A two-finger gripper is built on this piece. One finger is driven by a servo hung below it; the other turns on a fixed post and is geared to the first.

- Datum: the middle of the upright wrist plate's top edge, with x forward and y to the driven side.
- Wrist plate: 3 mm thick, below, with two tabs 7.6 mm wide at (0, ±13). M3 screw from above at (0.5, 0).
- Servo: shaft at (24.3, 9.15). Its case, 22.8 × 12.2 mm, is centred 5.3 mm behind the shaft. Ears below; M2 screws 13.9 mm either side of the case's centre.
- Post for the other finger: M3 screw at (24.3, −9.15), clamped by nuts.
- Spare mounting: between side plates 39.4 mm apart, each with slots of 5 × 3.3 mm at x = 11.5 and 26.5.
- Loads: 0.15 N m from the servo, of which half passes through the gears when both fingers grip, and all when the geared finger alone is blocked.
- 3,000 a year.

The gears only mesh if shaft and post stay 18.3 mm apart, so one flat plate holds both. When the geared finger alone is blocked, the servo's whole torque, 0.15 N m at a 9.15 mm pitch radius and a 20° pressure angle, pushes on the post with about 17 N, which 3 mm acrylic takes easily. Laser cutting places the servo's window and the post's hole in one pass.

The window is 23.2 × 12.6 mm, with 2.2 mm holes for the ear screws. The front one sets the plate's front edge at x = 35.8, where 1.8 mm of wall is left. At the back, slots of 3.3 × 7.9 mm take the wrist plate's tabs, and the edge lies 2.35 mm behind them.

The width is 39.4 mm, to fit between the side plates of the spare mounting. Two tabs on each side, 4.4 mm wide and 3 long, match their slots. In normal use they carry nothing. The plate's corners are rounded to 2 mm.

CAD program (FreeCAD, mm):

```python
"""Palm plate."""

import FreeCAD as App
import Part
from FreeCAD import Vector

SHEET = 3  # extruded, within 0.15
TAB_PLAY = 0.3  # outlasts the cut's 0.1 and the sheet's 0.15
LEAD_IN = 0.3  # chamfer on the side tabs' outer corners
SLOT_W = SHEET + TAB_PLAY
M3_HOLE = 3.2
M2_HOLE = 2.2
CORNER_R = 2
GAP = 39.4  # between the side plates of the spare mounting
WINDOW = (23.2, 12.6)  # cut-out for the standard 9 g servo case
EAR_PITCH = 27.8
SHAFT_OFFSET = 5.3  # from the middle of the case
SPARE_SLOT_PITCH = 15
PALM_SCREW_AT = 0.5  # forward, so that its nut passes the gear cover of the servo behind the wrist plate
PALM_TAB, PALM_TAB_AT = 7.6, 13
PALM_BACK, PALM_FRONT = 4, 35.8
PALM_SIDE_TAB, PALM_SIDE_TAB_AT = 4.4, 19
FINGER_PIVOT, FINGER_PITCH = 24.3, 18.3


def tabs(width, pitch):
    """Two tabs, one sheet long, that stand on a plate's edge and point along +x."""
    pair = []
    for y in (-pitch / 2, pitch / 2):
        low, high = y - width / 2, y + width / 2
        outline = Part.makePolygon([
            Vector(0, low, 0),
            Vector(SHEET - LEAD_IN, low, 0),
            Vector(SHEET, low + LEAD_IN, 0),
            Vector(SHEET, high - LEAD_IN, 0),
            Vector(SHEET - LEAD_IN, high, 0),
            Vector(0, high, 0),
            Vector(0, low, 0),
        ])
        pair.append(Part.Face(outline).extrude(Vector(0, 0, SHEET)))
    return Part.makeCompound(pair)


def servo_window():
    """Cut-out and ear holes for a micro servo whose output is at the origin and whose long end is toward -x."""
    length, width = WINDOW
    window = [Part.makeBox(length, width, SHEET, Vector(-SHAFT_OFFSET - length / 2, -width / 2, 0))]
    for x in (-EAR_PITCH / 2, EAR_PITCH / 2):
        window.append(Part.makeCylinder(M2_HOLE / 2, SHEET, Vector(x - SHAFT_OFFSET, 0, 0)))
    return Part.makeCompound(window)


palm = Part.makeBox(PALM_BACK + PALM_FRONT, GAP, SHEET, Vector(-PALM_BACK, -GAP / 2, 0))
palm = palm.makeFillet(CORNER_R, [e for e in palm.Edges if e.BoundBox.ZLength > SHEET / 2])

for angle in (90, 270):
    side_tabs = tabs(PALM_SIDE_TAB, SPARE_SLOT_PITCH)
    side_tabs.Placement = App.Placement(
        Vector(PALM_SIDE_TAB_AT, GAP / 2 if angle == 90 else -GAP / 2, 0),
        App.Rotation(Vector(0, 0, 1), angle),
    )
    palm = palm.fuse(side_tabs)
palm = palm.removeSplitter()

slot_length = PALM_TAB + TAB_PLAY
for y in (-PALM_TAB_AT, PALM_TAB_AT):
    palm = palm.cut(Part.makeBox(SLOT_W, slot_length, SHEET, Vector(-SLOT_W / 2, y - slot_length / 2, 0)))
for x, y in ((PALM_SCREW_AT, 0), (FINGER_PIVOT, -FINGER_PITCH / 2)):
    palm = palm.cut(Part.makeCylinder(M3_HOLE / 2, SHEET, Vector(x, y, 0)))
palm = palm.cut(servo_window().translated(Vector(FINGER_PIVOT, FINGER_PITCH / 2, 0)))

result = palm.removeSplitter()
Part.show(result)
```
